On a delivery robot, a hollow plastic waist with 3 mm ABS walls ends in an upper rim of 226 x 212 mm with 22 mm corners, and needs a top that also carries the wall's half kilogram. Two 20 x 40 mm posts pass through it, 89 mm left and right of the centre with their long sides fore and aft, together with six leads just inboard of the left post whose plugs measure up to 17 x 9 mm; four M5 threads wait directly beneath, at the posts' distance and 45 mm before and behind the centre. A tray hangs 13 mm above the rim, cups get spilt on it, there are electronics below, hands wipe the edges every day, and we build ten a year.

Water that lands here must not run down the posts, and the edge must be smooth. Bent or laser-cut sheet can give neither a raised lip nor a full round, so I mill the lid from ABS plate in one set-up. ABS also bonds to the wall below.

- **Plate:** 10 mm thick, flush with the wall outside. The upper edge is rounded to 8 mm.
- **Windows:** 23 x 43 mm for each post, 1.5 mm clear all round. A 22 x 56 mm slot passes the leads with their plugs on.
- **Kerbs:** 2 mm high and at least 3 mm wide, left standing when the face is milled down. The left one widens to 11.5 mm behind the post. One rings the right window; the other rings the left window and the leads' slot together, as only 4.5 mm lies between them. Their tops are 12 mm above the rim, 1 mm under the tray.
- **Fixing:** four 5.5 mm holes, outside the kerbs, for screws from above. Only 3 mm is left between the plate and the tray, so the screws need button heads, 2.75 mm high; a cap head's 5 mm would foul the tray. The holes lie where spills stand, and under a dry head water would creep through to the electronics, so I set each head on a ring of neutral-cure silicone. The 0.25 mm left over the heads has no room for a sealing washer, but the tightened screw squeezes silicone to a film. A screw that has been out gets a fresh ring.

The model, in CadQuery:

```python
"""Waist lid."""

import math
import cadquery as cq

POST_X = 89
HARNESS_AT = (-62, 2)
HARNESS_SLOT = (56, 22)
SPINE_W = 20
SPINE_D = 40
FOOT_HOLE = 25
WAIST_LOW, WAIST_TOP, WAIST_X, WAIST_DRAFT, WAIST_CORNER = 410, 590, 122, 3, 22
WAIST_Y = 115
WAIST_EDGE = 8
WAIST_LID_T = 10
WAIST_LID_Z = WAIST_TOP - WAIST_LID_T
KERB = 2
KERB_W = 3
CLEAR = {3: 3.4, 4: 4.5, 5: 5.5, 6: 6.6}
BOTH = (-1, 1)


def tan(degrees):
    return math.tan(math.radians(degrees))


def grid(pitch, middle=(0, 0)):
    """The four corners of a rectangle of holes."""
    return [(middle[0] + i * pitch[0] / 2, middle[1] + j * pitch[1] / 2) for i in BOTH for j in BOTH]


FOOT_HOLES = grid((2 * POST_X, SPINE_D + 2 * FOOT_HOLE))


def spine_windows(height):
    return (
        cq.Workplane("XY")
        .rarray(2 * POST_X, 1, 2, 1)
        .rect(SPINE_W + 3, SPINE_D + 3)
        .extrude(height)
        .edges("|Z")
        .fillet(3)
    )


def lid_windows(height):
    """Openings for the two uprights and the harness."""
    harness = cq.Workplane("XY").center(*HARNESS_AT).slot2D(*HARNESS_SLOT, angle=90).extrude(height)
    return spine_windows(height).union(harness)


def waist_lid_plate():
    narrowing = (WAIST_LID_Z - WAIST_LOW) * tan(WAIST_DRAFT)
    return (
        cq.Workplane("XY")
        .rect(2 * (WAIST_X - narrowing), 2 * (WAIST_Y - narrowing))
        .extrude(WAIST_LID_T)
        .edges("|Z")
        .fillet(WAIST_CORNER)
        .faces(">Z")
        .edges()
        .fillet(WAIST_EDGE)
    )


def waist_kerbs(height):
    """One round the right window, and one round the left window and the harness."""
    window, harness = SPINE_W / 2 + 1.5 + KERB_W, HARNESS_AT[0] + HARNESS_SLOT[1] / 2 + KERB_W
    width = harness + POST_X + window
    right = (
        cq.Workplane("XY")
        .center(POST_X, 0)
        .rect(2 * window, SPINE_D + 3 + 2 * KERB_W)
        .extrude(height)
        .edges("|Z")
        .fillet(3 + KERB_W)
    )
    left = (
        cq.Workplane("XY")
        .center(harness - width / 2, HARNESS_AT[1])
        .rect(width, HARNESS_SLOT[0] + 2 * KERB_W)
        .extrude(height)
        .edges("|Z")
        .fillet(3 + KERB_W)
    )
    return right.union(left)


lid = (
    waist_lid_plate()
    .union(waist_kerbs(WAIST_LID_T + KERB))
    .cut(lid_windows(WAIST_LID_T + KERB))
    .faces("<Z")
    .workplane(origin=(0, 0, 0))
    .pushPoints(FOOT_HOLES)  # outside the kerbs, so each screw's head is set on silicone
    .hole(CLEAR[5])
)

result = lid
```
